The operator's panel of a laboratory instrument needs a front plate that carries a touch computer of 1.1 kg, a USB socket and a push button, and closes the opening in a sloping 1.5 mm steel console. From the middle of the screen, the console's opening spans x from -128.5 to 119.5 and y from -87 to 87, with fixing holes for M3 at x = -128, 0 and 128, y = ±92. The screen is 163 x 121 mm and stands 3 mm proud of the computer's flange, which has M3 holes at (±80, ±79). The USB socket, 6 x 14 mm, sits at (-114, 52) with M3 holes 15 mm above and below; the button needs a 19.2 mm hole at (-114, -53). A printed film will cover the whole front, so no fixing may show or stand out. We build 40 a year and fingers press on it all day.

No screw may show, so everything but the button, which has its own nut, hangs on studs pressed in from the front and hidden by the film. That wants a sheet soft enough for self-clinching studs and thick enough to take their heads flush. I choose 5052 aluminium, 3 mm, which also brings the face level with the screen's glass.

The outline is 277 x 196 mm with 6 mm corners. It overlaps the console's opening by at least 10 mm all round, and the six outer studs pass through the steel beyond the opening's edge. Four more hold the computer and two the socket, twelve in all. The outer six set the height: in a plate of 194 mm their centres would lie 97 - 92 = 5 mm from the long edges, where a flush M3 clinch stud wants about 5.6 mm, and the edge could bulge as they are pressed. At 196 mm they lie 98 - 92 = 6 mm in. I ask the film's designer for the same 277 x 196 mm, so that it covers the whole front.

The window is 164 x 122 mm, half a millimetre clear of the screen on each side. The socket's hole has 0.3 mm around it. Laser cutting makes the outline and openings in one go. The stud holes are drilled afterwards, because a clinched stud needs a round, clean hole.

CAD program (build123d, mm):

```python
"""Bezel."""

from build123d import *

BOTH = (-1, 1)
BEZEL = (277, 196)  # the outer studs lie 6 from the long edges; a flush M3 clinch stud wants 5.6
BEZEL_T = 3
BEZEL_R = 6
WINDOW = (164, 122)
USB_AT, USB, BUTTON_AT, BUTTON_HOLE = (-114, 52), (6, 14), (-114, -53), 19.2
BEZEL_STUDS = [(x, s * 92) for x in (-128, 0, 128) for s in BOTH]
COMPUTER_STUDS = [(a * 80, b * 79) for a in BOTH for b in BOTH]
USB_STUDS = [(0, s * 15) for s in BOTH]
STUDS = BEZEL_STUDS + COMPUTER_STUDS + [(USB_AT[0] + x, USB_AT[1] + y) for x, y in USB_STUDS]
CUT = Mode.SUBTRACT


def bezel_face():
    with BuildSketch() as face:
        RectangleRounded(*BEZEL, BEZEL_R)
        RectangleRounded(*WINDOW, 1, mode=CUT)
        with Locations(USB_AT):
            RectangleRounded(USB[0] + 0.6, USB[1] + 0.6, 0.5, mode=CUT)
        with Locations(BUTTON_AT):
            Circle(BUTTON_HOLE / 2, mode=CUT)
    return face.sketch


with BuildPart() as bezel:
    with BuildSketch():
        add(bezel_face())
        with Locations(*STUDS):
            Circle(1.5, mode=CUT)
    extrude(amount=BEZEL_T)

result = bezel.part
```
